A drawer in a bedside table must stop after 200 mm of travel. This piece, fixed behind the rail above the drawer, is what the drawer's catch runs into.

Datum: the rail's back face, its underside, and the drawer's centre line.

- The rail has two holes, 8 mm across and 16 mm deep, 16 mm to each side of the centre line and 10 mm above its underside.
- The catch is 18 mm wide and reaches 10 mm above the rail's underside. With the drawer shut, its front face is 269 mm behind the rail.
- The drawer passes 2 mm below the rail, so nothing may hang lower than the rail's underside.
- The table top is 32 mm above that underside. To one side, a cleat begins 53 mm from the centre line.
- A jerk on the drawer brings 200 N forward.
- Hidden, in a heated bedroom. 1,200 a year.

The travel fixes the depth: 269 − 200 = 69 mm from the rail to the face that the catch meets. The rest is a plain acacia block, 64 mm wide and 20 mm high, sawn and drilled. It is out of sight and stays unpainted.

Its underside is flush with the rail's, so the catch overlaps it by the full 10 mm. The contact is 18 × 10 mm, and 200 N gives 1.1 MPa. The force arrives about 5 mm above the underside, inside the height of the glued face, so it presses the block onto the rail and hardly levers it off.

The two 8 mm dowels mainly locate the block while the glue sets. The width comes from them: holes 32 mm apart keep 12 mm of wood outside each. It also leaves 23 mm to spare on each side of the catch. The holes are 16 mm deep, like those in the rail.

The part in OpenSCAD (millimetres):

```openscad
// Stop block.
//
// The origin is on the rail's back face and the drawer's centre line, 10 mm above the rail's underside; y runs to the rear, z up.

$fn = 96;

RAIL_T = 24;
DOWEL_D = 8;
DOWEL_HOLE = 16;
FRONT_T = 16;
INSIDE_L = 285;
STROKE = 200;  // any further, and the table would tip too easily with both drawers loaded
BUTTON_T = 8;
BLOCK_L = 64;
BLOCK_H = 20;
BLOCK_DOWELS = [-16, 16];
BLOCK_D = FRONT_T + INSIDE_L - BUTTON_T - RAIL_T - STROKE;

eps = 0.01;

module block() {
    difference() {
        translate([-BLOCK_L / 2, 0, -BLOCK_H / 2])
            cube([BLOCK_L, BLOCK_D, BLOCK_H]);
        for (x = BLOCK_DOWELS)
            translate([x, -eps, 0])
                rotate([-90, 0, 0])
                    cylinder(d = DOWEL_D, h = DOWEL_HOLE + eps);
    }
}

block();
```
